Two of these hold the table top of a benchtop router cabinet to its sides, one along each side; 400 are needed a year.

- It lies in the corner between a side, 18 mm plywood, and the underside of the top: 2 mm laminate under 25 mm MDF.
- Lengthwise it fits between the front rail and the back panel, 382.5 mm apart.
- People lift the table, 28 kg with its router, by the top. With a jerk of twice the whole weight, allow 280 N for each cleat.
- Its fixings may not come through the table's face or the sides' outer faces.
- The top must come off again with hand tools from inside the cabinet.
- The room is unheated and damp in winter.

A strip of maple, 25 x 25 mm and 382.5 mm long, fills the corner. It is sawn from planed stock with the grain along it, and is hard enough to bear the screw heads.

The section follows from the screws. A 4 x 40 mm wood screw through 25 mm bites 15 mm into the side and stops 3 mm short of its outer face. The same screw upwards passes the laminate and bites 13 mm into the MDF. A strip under 22 mm would let the screw through the side.

Three screws go into the side, at the middle and 120 mm either way, with glue. Four go up into the top, 50 and 150 mm from the middle, without glue, so that the top comes off. They share 280 N, 70 N each. The two sets cross inside the strip, so the nearest are kept 30 mm apart. All holes are 4.5 mm, countersunk to 8 mm for flush heads.

The part in FreeCAD (millimetres):

```python
"""Cleat."""

import FreeCAD as App
import Part
from FreeCAD import Vector

CASE_D = 446
PLY = 18
CLEAR = 4.5
BATTEN, CLEAT_SINK = 25, 8  # cleats and stop rail
FRONT = -CASE_D / 2
MAGNET_PROUD = 0.5
STRIKER_T = 2
RAIL_Y = FRONT + PLY + STRIKER_T + MAGNET_PROUD + BATTEN / 2
CLEAT_L = CASE_D / 2 - PLY - RAIL_Y - BATTEN / 2
CLEAT_SIDE_SCREWS, CLEAT_TOP_SCREWS = (-120, 0, 120), (-150, -50, 50, 150)


def screw_hole(pos, direction):
    """Through hole with a 90 degree countersink at pos."""
    return [
        Part.makeCylinder(CLEAR / 2, BATTEN, pos, direction),
        Part.makeCone(CLEAT_SINK / 2, 0, CLEAT_SINK / 2, pos, direction),
    ]


holes = []
for x in CLEAT_TOP_SCREWS:
    holes += screw_hole(Vector(x, 0, -BATTEN / 2), Vector(0, 0, 1))
for x in CLEAT_SIDE_SCREWS:
    holes += screw_hole(Vector(x, -BATTEN / 2, 0), Vector(0, 1, 0))

result = Part.makeBox(
    CLEAT_L, BATTEN, BATTEN, Vector(-CLEAT_L / 2, -BATTEN / 2, -BATTEN / 2)
)
for hole in holes:
    result = result.cut(hole)

Part.show(result)
```
